To measure how far a vehicle's wheel has rolled, a gear on the wheel turns a small pinion on an encoder. This part is the gear on the wheel.

- The pinion has 14 teeth, module 3, pressure angle 20 degrees, profile shift +0.3, and is 8 mm wide. It must turn three times as fast as the wheel, 85 mm from its axis.
- Four hexagon posts with M5 threads, 12 mm deep, stand on the wheel at a radius of 50 mm, at 10, 100, 190 and 280 degrees.
- The hub ends in a 39.96 mm spigot, which centres this part.
- The tyre's valve lies at a radius of 50 mm, at -12.5 degrees. A 10 mm pump extension must reach it.
- A fixed bracket stands 19 mm beyond the posts' ends.
- The frame is welded, so the centre distance will vary a little. Ten a year.

Three times 14 gives 42 teeth: 126 mm at the pitch circle and 132 mm over the tips. The disc carries almost no load, so I make it as wide as the pinion, 8 mm, from C45, turned and hobbed.

The teeth are thinned by 0.25 mm. The shifted pinion would mesh at 84.9 mm, and the mesh must stay free when a welded frame comes out slightly close.

A 40 mm bore on the hub's spigot centres the disc, so the four 5.5 mm screw holes needn't. They are countersunk to 11.2 mm, which keeps the heads flush and leaves 11 mm to the bracket. The countersinks end 3.6 mm inside the tooth roots. A 12 mm hole in line with the valve lets the pump extension through, so the tyre can be filled without removing anything.

The part in CadQuery (millimetres):

```python
"""Toothed disc."""

import math
import cadquery as cq

CLEAR = {3: 3.4, 4: 4.5, 5: 5.5, 6: 6.6, 8: 9}  # clearance holes for metric screws
DISC_BORE = 40
DISC_MODULE = 3
DISC_TEETH = 42
DISC_W = 8
DISC_BACKLASH = 0.25
DISC_POSTS = (50, 4, 10)
VALVE_ANGLE = -12.5
VALVE_R = 50
VALVE_ACCESS = 12  # a screw-on valve extension passes the toothed disc here


def polar(r, angle):
    return r * math.cos(math.radians(angle)), r * math.sin(math.radians(angle))


def circle_of(r, count, first):
    """The centres of a circle of holes."""
    return [polar(r, first + k * 360 / count) for k in range(count)]


def tooth(module, teeth, backlash, tip, root):
    """Half an involute tooth from root to tip, as (radius, degrees from its middle); pressure angle 20."""
    pitch, pressure = module * teeth / 2, math.radians(20)
    base = pitch * math.cos(pressure)
    half = (math.pi / 2 - backlash / module) / teeth + math.tan(pressure) - pressure
    low, high = pitch - root * module, pitch + tip * module
    return [
        (r, math.degrees(half - math.tan(math.acos(base / r)) + math.acos(base / r)))
        for r in (low, low + 0.4 * (high - low), high)
    ]


def gear_outline(module, teeth, backlash, tip=1, root=1.25):
    """A spur gear's outline, with a tooth at the angle 0."""
    half, step = tooth(module, teeth, backlash, tip, root), 360 / teeth
    (low, low_angle), (mid, mid_angle), (high, high_angle) = half
    outline = cq.Workplane("XY").moveTo(*polar(low, -low_angle))
    for k in range(teeth):
        middle = k * step
        outline = (
            outline
            .threePointArc(polar(mid, middle - mid_angle), polar(high, middle - high_angle))
            .threePointArc(polar(high, middle), polar(high, middle + high_angle))
            .threePointArc(polar(mid, middle + mid_angle), polar(low, middle + low_angle))
            .threePointArc(polar(low, middle + step / 2), polar(low, middle + step - low_angle))
        )
    return outline.close()


SINK = {4: 8.2, 5: 11.2}  # countersinks: 4 for wood screws, 5 for ISO 10642

disc = (
    gear_outline(DISC_MODULE, DISC_TEETH, DISC_BACKLASH)
    .extrude(DISC_W)
    .faces(">Z").workplane(origin=(0, 0, 0))
    .hole(DISC_BORE)
    .edges(cq.selectors.BoxSelector((-1, -1, -1), (1, 1, DISC_W + 1)))
    .chamfer(0.5)
)
disc = (
    disc.faces(">Z").workplane(origin=(0, 0, 0))
    .pushPoints(circle_of(*DISC_POSTS))
    .cskHole(CLEAR[5], SINK[5], 90)
)
disc = (
    disc.faces(">Z").workplane(origin=(0, 0, 0))
    .pushPoints([polar(VALVE_R, VALVE_ANGLE)])
    .hole(VALVE_ACCESS)
)

result = disc
```
